- Closes the hollow handle on a grill's lid, on the side that faces down when the lid is shut. Fingers lift the lid by it: 8.5 N, upward.
- Datum: middle of the lid plate's rear edge, rim top; front −y, toward the food +z.
- Handle bowl: rim at z −6. Nose y −283, corners (±86, −256), shoulders (±92.5, −241), tail (±85, −158). Its finger slot, 94 mm wide inside a 2.3 mm wall, runs from y −241.4 to −265.9.
- Bowl seats at z −21, (±58, −222.5), with 3.9 mm holes through 2.3 mm for 3.5 × 9.5 tapping screws.
- Plate at up to 260 °C: arched front edge at y −226, underside z −6. Shell wall 5.5 mm inside that edge at z −11; the shell's flange comes out to 2 mm inside the edge, underside z −8.6.
- Two spring clips, 11 mm wide at x ±8, pass in front of the plate and need 10 mm there.
- The lower handle's face lies at z +3.5 when shut.
- Yearly need: 60,000.

Lifting presses this cover into its bowl, so two screws are enough and the real task is heat. I mould it in PA6-GF30 V0 like other hand-warm pieces, but only the face can count as one. The edge under the 260 °C plate gets much hotter, and I have no figure for it. PA6-GF30 bears about 130 °C for years, so that edge must be measured on a grill at full heat before the mould is cut; if it runs hotter, the cover goes to PPS-GF40.

The face is 2.5 mm thick, from z −6 to −3.5, which leaves 7 mm to the lower handle. Toward the plate it stops 6.5 mm short, steps down to z −11 and runs on 3 mm under the plate's edge. That hides the bowl's inside while 5 mm of air stays below the plate, 2.4 mm below the shell's flange and 2.5 mm beside its wall. A notch 37 mm wide and 10 mm deep lets both clips pass, and a smaller cut clears this lid's own clip lower down.

The finger opening flares 17° toward the face. That blunts its rim to 107°, but a bare corner would still be an edge just where the fingers pull, so I round it to 1 mm. A 1.5 mm tongue fits round the slot's wall and locates the cover. Two bosses reach down to the seats at z −21, with 2.8 mm pilots for screws that come through the bowl.

The part in FreeCAD (millimetres):

```python
"""Upper handle cover."""

from math import asin, cos, degrees, radians, sin, sqrt, tan
import FreeCAD as App
import Part
from FreeCAD import Vector

WALL = 2.3
PILOT_D = 2.8
BOSS_D = 7.5
PLATE_W = 324
PLATE_L = 226
ARCH_ANGLE, ARCH_R = 11, 340
SHELL_INSET = 5
SHELL_SLOPE = 10
SHELL_TOP = -8
CLIP_W = 11
CLIP_X = -8
FACE_Z, STEP_Z = -3.5, -11
SEAM_Z = -6  # between the bowl and its cover
HANDLE_ROWS = [(SEAM_Z, -276, 86, -249, 92.5, -234, 85, -158)]
COVER_SCREWS, COVER_SEAT = [(-58, -222.5), (58, -222.5)], -21  # in wells from below
LID_REACH = 7  # the upper handle stands out further than the lower
BASE_GAP, LID_GAP, NOTCH_W = 3, 6.5, 37  # between plate and handle face
SLOT_W = 94
SLOT_REAR = -236.5
SLOT_SIDE = -251
SLOT_FRONT = -261


def rounded(corners, z):
    """A closed wire of arcs (x, y, radius, start, end), joined by straight lines."""
    arcs = [
        Part.makeCircle(r, Vector(x, y, z), Vector(0, 0, 1), start, end)
        for x, y, r, start, end in corners
    ]
    edges = []
    for arc, following in zip(arcs, arcs[1:] + arcs[:1]):
        edges.append(arc)
        p = arc.valueAt(arc.LastParameter)
        q = following.valueAt(following.FirstParameter)
        if p.distanceToPoint(q) > 1e-6:
            edges.append(Part.makeLine(p, q))
    return Part.Wire(edges)


def outline(inset, z):
    """The plate's arched outline, moved in by inset."""
    a = radians(ARCH_ANGLE)
    x, r, middle = PLATE_W / 2 - inset, ARCH_R - inset, ARCH_R - PLATE_L
    arch_x, arch_y = r * sin(a), middle - r * cos(a)
    side_y = middle - r / cos(a) + x * tan(a)
    left, right = Vector(-arch_x, arch_y, z), Vector(arch_x, arch_y, z)
    arch = Part.Arc(left, Vector(0, middle - r, z), right).toShape()
    sides = Part.makePolygon([
        right,
        Vector(x, side_y, z),
        Vector(x, -inset, z),
        Vector(-x, -inset, z),
        Vector(-x, side_y, z),
        left,
    ])
    return Part.Wire([arch] + sides.Edges)


def wall_inset(z):
    """How far the shell's outside lies within the plate's outline at height z."""
    return SHELL_INSET + (SHELL_TOP - z) * tan(radians(SHELL_SLOPE))


def handle_sides(row, reach, inset, height):
    """The handle's straight sides, run on past its nose and moved in by inset."""
    z, nose, corner_x, corner_y, shoulder_x, shoulder_y, tail_x, tail_y = row
    front_x = shoulder_x + 3 * (corner_x - shoulder_x)
    front_y = shoulder_y + 3 * (corner_y - shoulder_y) - reach
    points = [
        Vector(front_x, front_y, z + height),
        Vector(shoulder_x, shoulder_y - reach, z + height),
        Vector(tail_x, tail_y, z + height),
        Vector(-tail_x, tail_y, z + height),
        Vector(-shoulder_x, shoulder_y - reach, z + height),
        Vector(-front_x, front_y, z + height),
    ]
    moved = []
    for before, point, after in zip(points[-1:] + points[:-1], points, points[1:] + points[:1]):
        a = (point - before).normalize()
        b = (after - point).normalize()
        moved.append(point + (b - a) * (inset / a.cross(b).z))
    return Part.makePolygon(moved + moved[:1])


def handle_plate(row, reach, height, taper):
    z, nose, corner_x, corner_y = row[:4]
    inset = height * tan(radians(taper))
    sides = Part.makeLoft(
        [handle_sides(row, reach, 0, 0), handle_sides(row, reach, inset, height)], True, True
    )
    rise = corner_y - nose
    r = (corner_x**2 + rise**2) / (2 * rise)
    return sides.common(Part.makeCone(r, r - inset, height, Vector(0, nose - reach + r, z)))


def finger_slot(reach, skin, z):
    x, shift = SLOT_W / 2, -0.7 * reach
    rise = SLOT_SIDE - SLOT_FRONT
    r = (x**2 + rise**2) / (2 * rise)
    middle = SLOT_FRONT + shift + r
    front_x, rear_x = x - 9, x - 5
    front_y = middle - sqrt((r - 9) ** 2 - front_x**2)
    rear_y = SLOT_REAR + shift - 5
    lean = degrees(asin(front_x / (r - 9)))
    return rounded([
        (0, middle, r + skin, 270 - lean, 270 + lean),
        (front_x, front_y, 9 + skin, 270 + lean, 360),
        (rear_x, rear_y, 5 + skin, 0, 90),
        (-rear_x, rear_y, 5 + skin, 90, 180),
        (-front_x, front_y, 9 + skin, 180, 270 - lean),
    ], z)


def plate_room(gap, floor=STEP_Z):
    """The step that keeps a handle off the hot plate, with a notch in which the two clips pass."""
    inset = -floor * tan(radians(3))
    x, y = NOTCH_W / 2 + STEP_Z - floor - 2, gap + 3.5 - 2
    notch_plans = [
        rounded([
            (x, -PLATE_L + y, r, 0, 90),
            (-x, -PLATE_L + y, r, 90, 180),
            (-x, -PLATE_L - y, r, 180, 270),
            (x, -PLATE_L - y, r, 270, 360),
        ], z)
        for r, z in [(2, 0), (2 - inset, floor)]
    ]
    notch = Part.makeLoft(notch_plans, True, True)
    plate = Part.makeLoft([outline(-gap, 0), outline(inset - gap, floor)], True, True)
    return plate.fuse(notch)


reach = LID_REACH
gap = LID_GAP

step_x = HANDLE_ROWS[0][2] - 1
step = plate_room(gap + 1.6, STEP_Z - 1.6).common(
    Part.makeBox(2 * step_x, 60, 10, Vector(-step_x, -PLATE_L - 30, SEAM_Z - 10))
)

face = handle_plate(HANDLE_ROWS[0], reach, FACE_Z - SEAM_Z, 2)
top = max(face.Faces, key=lambda f: f.CenterOfMass.z)
face = face.makeFillet(1.5, top.Edges)
slot_inset = (FACE_Z - SEAM_Z) * tan(radians(17))
face = face.cut(
    Part.makeLoft(
        [finger_slot(reach, 0.8, FACE_Z), finger_slot(reach, 0.8 - slot_inset, SEAM_Z)], True, True
    )
)
# The opening's rim is rounded where the fingers pull
top = max(face.Faces, key=lambda f: f.CenterOfMass.z)
rim = [e for w in top.Wires if not w.isSame(top.OuterWire) for e in w.Edges]
face = face.makeFillet(1, rim)

# A tongue round the slot's wall locates it
down = Vector(0, 0, -1.5)
tongue = (
    Part.Face(finger_slot(reach, WALL + 1.5, SEAM_Z))
    .extrude(down)
    .cut(Part.Face(finger_slot(reach, WALL + 0.1, SEAM_Z)).extrude(down))
)
face = face.fuse(tongue).fuse(step)

for x, y in COVER_SCREWS:
    seat = Vector(x, y, COVER_SEAT)
    boss = Part.makeCone(BOSS_D / 2 - 0.4, BOSS_D / 2 - 0.2, SEAM_Z - COVER_SEAT, seat)
    pilot = Part.makeCone(PILOT_D / 2, PILOT_D / 2 - 0.1, STEP_Z - 1.6 - COVER_SEAT, seat)
    face = face.fuse(boss).cut(pilot)

face = face.cut(plate_room(gap))
# an air gap to the hot shell
face = face.cut(Part.Face(outline(wall_inset(STEP_Z) - 2.5, 0)).extrude(Vector(0, 0, -20)))
clip_w, clip_l = CLIP_W + 2, 2 * (BASE_GAP + 2.7)
face = face.cut(
    Part.makeBox(clip_w, clip_l, 20, Vector(CLIP_X - clip_w / 2, -PLATE_L - clip_l / 2, -20))
)

result = face.removeSplitter()
Part.show(result)
```
